In a grease pump, this part turns the motor shaft's rotation into the stroke of a piston. Heights are measured up from the shaft's shoulder.
- Shaft: 15 mm below the shoulder; above it a 12 mm seat, 15.5 long, with a 4 × 4 × 12 parallel key centred 7.5 up. Beyond the seat a hub with a 20 mm foot screws down and must clamp this part.
- A ring with a lined bush, 25 bore and 10 wide, centred 7.5 up, has to turn freely on it and stay in place endways. The ring pushes the piston.
- Piston stroke: 8 mm.
- Load: 1,000 N sideways on the ring, 5 N m on the shaft, 24 rpm, running in grease.
- Quantity: 4,000 a year.

An 8 mm stroke means a journal 4 mm off the shaft's axis. The journal is 24.96 mm for the 25 mm bush, and some 9 mm of plain width carries the 1,000 N at about 4.6 MPa. A 30 mm flange, 2.5 thick, holds the ring from below, and a circlip in a 23.9 mm groove holds it from above.

The throw thins one side: at the grooves only 11.95 − 4 − 6 = 1.95 mm of steel is left beside the bore. The keyway therefore points the other way, into the thick side. At 16 mm the part stands 0.5 above the seat, so the hub clamps it and not the shaft.

It is turned from 16MnCr5, bored off centre in a jig and broached, then case hardened. Journal and bore are ground last, and the groove beside the flange gives the wheel its run-out.

The part in CadQuery (millimetres):

```python
"""Cam."""

import cadquery as cq

SEAT_D = 12
KEY_W = 4
CAM_D, CAM_PLAY, CAM_H, CAM_FLANGE_D, CAM_FLANGE_H, THROW = 25, 0.04, 16, 30, 2.5, 4
ROLLER_H = 10
CIRCLIP_D, CIRCLIP_W, CIRCLIP_Z = 23.9, 1.3, CAM_FLANGE_H + ROLLER_H + 0.2  # groove DIN 471
KEYWAY_TO = SEAT_D / 2 + 1.8


def ring(inner, outer, low, high):
    return cq.Workplane("XY", origin=(0, 0, low)).circle(outer).circle(inner).extrude(high - low)


CAM_GROOVES = (CAM_FLANGE_H, CIRCLIP_Z)  # the grinding relief and the circlip's groove

cam = (
    cq.Workplane("XY")
    .circle((CAM_D - CAM_PLAY) / 2)
    .extrude(CAM_H)
    .union(cq.Workplane("XY").circle(CAM_FLANGE_D / 2).extrude(CAM_FLANGE_H))
    .faces("<Z or >Z")
    .edges()
    .chamfer(0.5)
)
for z in CAM_GROOVES:
    cam = cam.cut(ring(CIRCLIP_D / 2, CAM_D, z, z + CIRCLIP_W))

seat = (
    cq.Workplane("XY", origin=(-THROW, 0, 0))
    .circle(SEAT_D / 2)
    .extrude(CAM_H)
)
keyway = cq.Workplane("XY", origin=(-THROW, 0, 0)).box(
    KEYWAY_TO, KEY_W, CAM_H, centered=(False, True, False)
)

result = cam.cut(seat).cut(keyway)
```
